- Job: holds a servo's two leads above a circuit board in a snake robot's joint, just before they swing across to the next link.
- Board: 1.6 mm thick. Two 3 mm holes are free for this part, 3.05 mm to each side of the leads' centre line.
- Leads: four strands of 1.8 mm, bundled two by two. Their underside runs 12 mm above the board.
- A cable tie holds the leads: band 2.5 × 1 mm, lock 4.6 × 3.5 mm. The lock sits beside the bundle and reaches 1 mm below its underside.
- Motion: beyond one end the leads flex as the joint turns 65° either way.
- Dry indoor use.
- 18 a year.

The tie that holds the leads can hold this part too. It goes down both sides and through the board's two holes, so leads, saddle and board are strapped together without a screw.

That makes the saddle a plain ABS block, 7 mm long, 8.6 mm wide and 12 mm high, printed on its foot. A groove 2.8 mm wide in each side takes the 2.5 mm band and stops it from creeping along. Between the grooves 4.6 mm is left, which seats the 3.6 mm bundle.

The lock hangs 1 mm below the top, so the upper 2 mm is cut back to the same 4.6 mm over the full length. The two top edges that the leads cross are rounded to 1.5 mm, because the strands flex there.

CAD program (FreeCAD, mm):

```python
"""Lead saddle. Lifts a servo's two leads off the circuit board. Their tie lies in its two grooves and straps it to the board."""

import FreeCAD as App
import Part
from FreeCAD import Vector

SLIP = 0.15  # on each side of the tie's band in its groove
TIE_W = 2.5
LEAD_LOOP = (6.4, 4.6)
LEAD_SADDLE = (7, 8.6, 12)
SIDES = (-1, 1)


def block(xs, ys, zs):
    """A box between two values of each coordinate."""
    return Part.makeBox(abs(xs[1] - xs[0]), abs(ys[1] - ys[0]), abs(zs[1] - zs[0]),
                        Vector(min(xs), min(ys), min(zs)))


def about(half, centre=0):
    return centre - half, centre + half


(length, width, height), waist = LEAD_SADDLE, LEAD_LOOP[1] / 2
saddle = block(about(length / 2), about(width / 2), (0, height))
top_edges = [e for e in saddle.Edges
             if abs(e.CenterOfMass.z - height) < 1e-6 and abs(abs(e.CenterOfMass.x) - length / 2) < 1e-6]
saddle = saddle.makeFillet(1.5, top_edges)
for s in SIDES:
    saddle = saddle.cut(block(about(TIE_W / 2 + SLIP), (s * waist, s * width / 2), (0, height)))
    saddle = saddle.cut(block(about(length / 2), (s * waist, s * width / 2), (height - 2, height)))  # room for the tie's lock

result = saddle.removeSplitter()
Part.show(result)
```
